Housing on the end of a sewer crawler's lift, in which the camera head turns endlessly. Measure back from its front face, and up from the head's axis.

- Head spindle: bearings 30 x 42 x 7 at 14 to 21 and 37 to 44; two shaft seals 35 x 47 x 4.5 at 3 to 12. The head weighs 3.2 kg.
- Drive: a 49.6 mm gear behind the second bearing; a 16 mm motor 32 up, its mounting plate at 55 and its end at 102. A flat hatch closes the rear.
- Lamps: a curved LED board between radii 60 and 73, 122 degrees each way from the top, under a sealed 5 mm frosted ring.
- Lift plates: 98 apart, fixed at 61 and 97 back, 62 up.
- Chassis: more than 37 back and less than 31 up, only 77 of width is free.
- The head's six screws, at 50 radius, must be reachable from behind.
- 0.5 bar of gas inside, sewage outside.
- 200 a year.

Everything here is a seat or a sealing face, so I mill it from 6061 billet. A casting would need the same cuts, and its pores could leak gas.

The front is a 170 mm ring, 26 mm thick, with a trough for the LED board. A rebate at the trough's mouth takes an O-ring. Behind the ring the housing shrinks to 74 mm wide, which hangs between the chassis's sides with 1.5 mm to spare each side. Above 40 mm it widens to 98 mm, giving the lift plates flat faces with M5 threads.

The ring is open below, 74 mm wide from 46 mm under the axis. Turning the head brings its screws one by one into that gap, where a key reaches them from behind.

The two bearing seats have a 38 mm land between them as their shoulder, so one bearing enters from each end. The seals sit in a boss in front of them. A rear room, 53 mm wide and rising to 70 mm, holds gear and motor. Round it at least 10.5 mm of wall is left for an O-ring groove and the hatch's screws.

The model, in CadQuery:

```python
"""Collar."""

from math import cos, radians, sin
import cadquery as cq

SCREWS = {1.6: (0.35, 1.8, 3, 1.5), 2: (0.4, 2.4, 3.8, 1.5), 2.5: (0.45, 2.9, 4.5, 2), 3: (0.5, 3.4, 5.5, 2.5),
          4: (0.7, 4.5, 7, 3), 5: (0.8, 5.5, 8.5, 4), 6: (1, 6.6, 10, 5), 8: (1.25, 9, 13, 6), 10: (1.5, 11, 16, 8)}
PRESS = 0.02
LEAD_IN = 0.5  # chamfer on seats, spigots and shaft ends
GROOVES = {1.5: (2.1, 1.15), 2: (2.8, 1.5)}  # O-ring cord: groove width and depth
TONGUE_PLAY = 0.1
REBATE = GROOVES[1.5][1] - TONGUE_PLAY
CORNER = 8.5
PLATE_X = 49
COLLAR_Y, COLLAR_Z, COLLAR_R, COLLAR_T, COLLAR_L = -228, 11, 85, 26, 105
HOOD_Z, HOUSING_R, HORSESHOE_Z = 40, 37, -63
LIP_T = 1.5
DIFFUSER_T = 5
LAMP_SCREW_R = 78
LAMP_IN, LAMP_OUT, LAMP_SPAN, LAMP_FLOOR, LAMP_WIRE_Z = 60, 73, 122, 22, 64
SPINDLE_BEARING, SPINDLE_BEARING_Y = (30, 42, 7), (14, 37)  # 6806
SPINDLE_SEAL, SEAL_BOSS_R, SEAL_BOSS_Y = (35, 47, 4.5), 27, 2.5  # two back to back, in a boss that the spindle's flange shields
SPINDLE_SEAL_FLOOR = SEAL_BOSS_Y + LEAD_IN + 2 * SPINDLE_SEAL[2]
ROOM_R = 26.5
ROOM_TOP = 70
LEDGE_Y = 55
ROTATE_MODULE = 0.8
ROTATE_TEETH = (20, 60)
ROTATE_CENTRES = ROTATE_MODULE * sum(ROTATE_TEETH) / 2
DISC_SPRING = (7.2, 14, 0.35, 0.8)
PLATE_SCREWS = [(-167, 73), (-131, 73)]
HATCH_SCREWS = [(s * x, z) for x, z in ((23.7, -23.7), (33.5, 14), (33.5, 44), (14, 77)) for s in (1, -1)]
MOTOR_PLATE_SCREWS = [(11, 47), (-11, 47)]


def polar(radius, angle):
    return radius * cos(radians(angle)), radius * sin(radians(angle))


def ring_of(radius, count, start=0):
    return [polar(radius, start + 360 * k / count) for k in range(count)]


def end_view(y):
    """The plane at y, drawn on in (x, z) and extruded along -y."""
    return cq.Workplane("XZ", origin=(0, y, 0))


def tapped(places, m, depth):
    """Blind threads, with the tap drill two pitches deeper. A negative depth runs against the plane's normal."""
    pitch = SCREWS[m][0]
    way = 1 if depth > 0 else -1
    thread = places.circle(m / 2).extrude(depth)
    drill = places.circle((m - pitch) / 2).extrude(depth + way * 2 * pitch)
    return thread.union(drill)


def oblong(x0, x1, z0, z1, y0, y1):
    return end_view(y1).moveTo((x0 + x1) / 2, (z0 + z1) / 2).rect(x1 - x0, z1 - z0).extrude(y1 - y0)


def collar_room(y0, y1, grow=0):
    r, top, corner = ROOM_R + grow, ROOM_TOP + grow, CORNER + grow
    return (
        end_view(y1)
        .moveTo(-r, 0)
        .threePointArc((0, -r), (r, 0))
        .lineTo(r, top - corner)
        .tangentArcPoint((r - corner, top), relative=False)
        .lineTo(corner - r, top)
        .tangentArcPoint((-r, top - corner), relative=False)
        .close()
        .extrude(y1 - y0)
    )


def horseshoe():
    """The collar's face: open below."""
    opening = oblong(-HOUSING_R, HOUSING_R, -COLLAR_R, -46, 0, COLLAR_T).edges("|Y").fillet(CORNER)
    return (
        end_view(COLLAR_T)
        .circle(COLLAR_R)
        .extrude(COLLAR_T)
        .cut(oblong(-COLLAR_R, COLLAR_R, -COLLAR_R - 1, HORSESHOE_Z, 0, COLLAR_T))
        .cut(opening)
        .edges("|Y")
        .edges("<Z")
        .fillet(8)
    )


def lamp_arc(y0, y1, inset=0):
    inner, outer = LAMP_IN + inset, LAMP_OUT - inset
    start, end = 90 - LAMP_SPAN, 90 + LAMP_SPAN
    return (
        end_view(y1)
        .moveTo(*polar(outer, start))
        .threePointArc((0, outer), polar(outer, end))
        .tangentArcPoint(polar(inner, end), relative=False)
        .threePointArc((0, inner), polar(inner, start))
        .tangentArcPoint(polar(outer, start), relative=False)
        .close()
        .extrude(y1 - y0)
    )


def lamp_screws():
    return ring_of(LAMP_SCREW_R, 8, -45)[:7]


GEAR_Y = SPINDLE_BEARING_Y[1] + SPINDLE_BEARING[2]


def hood():
    shoulder = (COLLAR_R**2 - PLATE_X**2) ** 0.5
    return (
        end_view(COLLAR_L)
        .moveTo(-HOUSING_R, 0)
        .threePointArc((0, -HOUSING_R), (HOUSING_R, 0))
        .lineTo(HOUSING_R, HOOD_Z - CORNER)
        .tangentArcPoint((HOUSING_R + CORNER, HOOD_Z), relative=False)
        .lineTo(PLATE_X, HOOD_Z)
        .lineTo(PLATE_X, shoulder)
        .threePointArc((0, COLLAR_R), (-PLATE_X, shoulder))
        .lineTo(-PLATE_X, HOOD_Z)
        .lineTo(-HOUSING_R - CORNER, HOOD_Z)
        .tangentArcPoint((-HOUSING_R, HOOD_Z - CORNER), relative=False)
        .close()
        .extrude(COLLAR_L - COLLAR_T)
    )


def make_collar():
    seat, lip = (SPINDLE_BEARING[1] - PRESS) / 2, COLLAR_R - LIP_T
    front, rear = SPINDLE_BEARING_Y
    seal = SPINDLE_SEAL[1] / 2
    collar = horseshoe().union(hood())
    spindle_bore = (
        cq.Workplane("XY")
        .polyline([
            (0, 0), (lip, 0), (lip, DIFFUSER_T), (SEAL_BOSS_R, DIFFUSER_T), (SEAL_BOSS_R, SEAL_BOSS_Y),
            (seal + LEAD_IN, SEAL_BOSS_Y), (seal, SEAL_BOSS_Y + LEAD_IN),
            (seal, SPINDLE_SEAL_FLOOR), (seat + LEAD_IN, SPINDLE_SEAL_FLOOR), (seat, SPINDLE_SEAL_FLOOR + LEAD_IN),
            (seat, front + SPINDLE_BEARING[2]), (19, front + SPINDLE_BEARING[2]), (19, rear), (seat, rear),
            (seat, GEAR_Y - LEAD_IN), (seat + LEAD_IN, GEAR_Y), (ROOM_R, GEAR_Y),
            (ROOM_R, LEDGE_Y), (0, LEDGE_Y),
        ])
        .close()
        .revolve(360, (0, 0, 0), (0, 1, 0))
    )
    collar = collar.cut(spindle_bore)
    collar = collar.cut(lamp_arc(DIFFUSER_T, LAMP_FLOOR))
    collar = collar.cut(lamp_arc(DIFFUSER_T, DIFFUSER_T + GROOVES[1.5][0], -REBATE))
    hollow = (  # open to the water behind the barrel
        end_view(LAMP_FLOOR)
        .circle(LAMP_IN - 4)
        .circle(SEAL_BOSS_R + 1)
        .extrude(LAMP_FLOOR - DIFFUSER_T)
        .cut(oblong(-COLLAR_R, COLLAR_R, -COLLAR_R, -34, DIFFUSER_T, LAMP_FLOOR))
        .cut(oblong(-20, 20, -COLLAR_R, 0, DIFFUSER_T, LAMP_FLOOR))
        .edges("|Y")
        .filter(lambda e: e.Center().z < -1)
        .fillet(6.5)
    )
    collar = collar.cut(hollow)
    collar = collar.cut(tapped(end_view(DIFFUSER_T).pushPoints(lamp_screws()), 3, -7))
    # Room for the rotate drive and the slip ring
    collar = collar.cut(collar_room(LEDGE_Y, COLLAR_L))
    collar = collar.cut(end_view(LEDGE_Y).moveTo(0, ROTATE_CENTRES).circle(22 / 2).extrude(LEDGE_Y - GEAR_Y))
    collar = collar.cut(end_view(GEAR_Y).moveTo(0, ROTATE_CENTRES).circle((DISC_SPRING[1] + 2) / 2).extrude(4))
    collar = collar.cut(end_view(LEDGE_Y).moveTo(0, LAMP_WIRE_Z).circle(6 / 2).extrude(LEDGE_Y - DIFFUSER_T))
    collar = collar.cut(tapped(end_view(LEDGE_Y).pushPoints(MOTOR_PLATE_SCREWS), 4, 9.5))
    width, depth = GROOVES[1.5]
    groove = collar_room(COLLAR_L - depth, COLLAR_L, 3 + width / 2).cut(
        collar_room(COLLAR_L - depth, COLLAR_L, 3 - width / 2))
    collar = collar.cut(groove)
    collar = collar.cut(tapped(end_view(COLLAR_L).pushPoints(HATCH_SCREWS), 3, 7))
    plate_screws = [(y - COLLAR_Y, z - COLLAR_Z) for y, z in PLATE_SCREWS]
    for s in (1, -1):
        side = cq.Workplane("YZ", origin=(s * PLATE_X, 0, 0))
        collar = collar.cut(tapped(side.pushPoints(plate_screws), 5, -s * 9.5))
    return collar


result = make_collar()
```
